At the end of a motorcycle's clutch lever, this piece takes hold of the cable. The lever's eye is 2.5 mm thick and 8.5 mm in radius; a pin joins the two, with a 4.7 mm shank up to a shoulder and a 4 mm tail beyond it. The piece swings from 90° to 50° against the arm as the cable pulls with up to 200 N.

The cable has a 2 mm wire and a 5 mm nipple. It is hooked in by hand on the motorcycle, and must not drop out when slack; a standard 2 × 16 split pin may be used for that. Oil, grit and spray reach it. 40,000 are made a year.

A single strip of 1.2 mm S355, folded round, makes both leaves and the wall that the cable pulls on. The leaves stand 2.9 mm apart at the lever, then spread at 30° to a box 7.2 mm high inside, which takes the nipple.

The nipple enters by a 5.5 mm keyhole in the lower leaf, and a 2.2 mm slot lets the wire run forward through the front wall. The split pin goes through a 2 mm hole in the upper leaf and leaves only about 4 mm of the keyhole open, so the 5 mm nipple stays in.

The front wall bends most: 200 × 8.4 / 4 = 420 N·mm on 2.47 mm³ is 170 MPa, about half the yield strength.

The pin's tail has a countersunk hole, so it can be staked flush. Bends have an inside radius of one thickness. That is tight, so the strip lies with its grain across them, and first samples need a check for cracks at the slot.

The model, in FreeCAD:

```python
"""Clevis. The rivet's axis is z, the cable leaves along x."""

from math import cos, radians, sin
import FreeCAD as App
import Part
from FreeCAD import Vector

CLEVIS_L = 24.5
CLEVIS_W = 12.5
CLEVIS_T = 1.2
CLEVIS_GAP = 2.9
CLEVIS_H = 9.6
FLARE_AT, FLARE_ANGLE = 7.5, 30
PIN_D = 5
PIN_PLAY = 0.3
TAIL_D = 4
SINK_D = 5.4
SHANK_HOLE = PIN_D - PIN_PLAY + 0.1  # the lower leaf carries the rivet's shank
COTTER_D, COTTER_AT = 2, 15.5  # for the ISO 1234 2 x 16 split pin that bars the keyhole; it is fitted with the cable, on the motorcycle
KEYHOLE_D, KEYHOLE_AT, WIRE_SLOT = 5.5, 17.5, 2.2  # takes the cable's nipple, in the lower leaf
FLARE_RUN = ((CLEVIS_H - CLEVIS_GAP) / 2 - CLEVIS_T - 3 * CLEVIS_T * (1 - cos(radians(FLARE_ANGLE)))) / sin(radians(FLARE_ANGLE))
BOX_RUN = CLEVIS_L - FLARE_AT - 2 * CLEVIS_T - 3 * CLEVIS_T * sin(radians(FLARE_ANGLE)) - FLARE_RUN * cos(radians(FLARE_ANGLE))

t = CLEVIS_T
flare_z = CLEVIS_GAP / 2 + 2 * t  # centre of the bend into the flare
box_x, box_z = CLEVIS_L - 2 * t - BOX_RUN, CLEVIS_H / 2 - 2 * t  # centre of the bend out of it


def point(x, z):
    return Vector(x, -CLEVIS_W, z)


def bend(x, z, radius, start, end):
    """Start, middle and end of an arc about (x, z), angles in degrees."""
    return [
        point(x + radius * cos(radians(a)), z + radius * sin(radians(a)))
        for a in (start, (start + end) / 2, end)
    ]


# the upper leaf in edge view: along its outside to the end wall, back along its inside
path = [
    [point(-CLEVIS_W, CLEVIS_GAP / 2 + t)],
    bend(FLARE_AT, flare_z, t, -90, FLARE_ANGLE - 90),
    bend(box_x, box_z, 2 * t, 90 + FLARE_ANGLE, 90),
    bend(CLEVIS_L - 2 * t, box_z, 2 * t, 90, 0),
    [point(CLEVIS_L, 0)],
    [point(CLEVIS_L - t, 0)],
    bend(CLEVIS_L - 2 * t, box_z, t, 0, 90),
    bend(box_x, box_z, t, 90, 90 + FLARE_ANGLE),
    bend(FLARE_AT, flare_z, 2 * t, FLARE_ANGLE - 90, -90),
    [point(-CLEVIS_W, CLEVIS_GAP / 2)],
]
edges = []
for here, following in zip(path, path[1:] + path[:1]):
    if len(here) == 3:
        edges.append(Part.Arc(*here).toShape())
    edges.append(Part.LineSegment(here[-1], following[0]).toShape())
leaf = Part.Face(Part.Wire(edges)).extrude(Vector(0, 2 * CLEVIS_W, 0))

r = CLEVIS_W / 2
outline_wire = Part.Wire([
    Part.Arc(Vector(0, r, -CLEVIS_H), Vector(-r, 0, -CLEVIS_H), Vector(0, -r, -CLEVIS_H)).toShape(),
    Part.makePolygon([
        Vector(0, -r, -CLEVIS_H),
        Vector(2 * CLEVIS_L, -r, -CLEVIS_H),
        Vector(2 * CLEVIS_L, r, -CLEVIS_H),
        Vector(0, r, -CLEVIS_H),
    ]),
])
outline = Part.Face(outline_wire).extrude(Vector(0, 0, 2 * CLEVIS_H))
lower_leaf = leaf.mirror(Vector(0, 0, 0), Vector(0, 0, 1))
clevis = leaf.fuse(lower_leaf).removeSplitter().common(outline)

down = Vector(0, 0, -1)
shank_hole = Part.makeCylinder(SHANK_HOLE / 2, CLEVIS_H, Vector(0, 0, 0), down)
keyhole = Part.makeCylinder(KEYHOLE_D / 2, CLEVIS_H, Vector(KEYHOLE_AT, 0, 0), down)

# the wire's slot is open below and ends in a half round in the end wall
w = WIRE_SLOT / 2
slot_wire = Part.Wire([
    Part.Arc(Vector(KEYHOLE_AT, w, 0), Vector(KEYHOLE_AT, 0, w), Vector(KEYHOLE_AT, -w, 0)).toShape(),
    Part.makePolygon([
        Vector(KEYHOLE_AT, -w, 0),
        Vector(KEYHOLE_AT, -w, -CLEVIS_H),
        Vector(KEYHOLE_AT, w, -CLEVIS_H),
        Vector(KEYHOLE_AT, w, 0),
    ]),
])
wire_slot = Part.Face(slot_wire).extrude(Vector(CLEVIS_L, 0, 0))

cotter_hole = Part.makeCylinder(COTTER_D / 2, CLEVIS_H, Vector(COTTER_AT, 0, 0))
clevis = clevis.cut(shank_hole).cut(keyhole).cut(wire_slot).cut(cotter_hole)

tail_hole = Part.makeCylinder(TAIL_D / 2, CLEVIS_H)
sink = Part.makeCone(0, SINK_D / 2, SINK_D / 2, Vector(0, 0, CLEVIS_GAP / 2 + t - SINK_D / 2))

result = clevis.cut(tail_hole).cut(sink).removeSplitter()
Part.show(result)
```
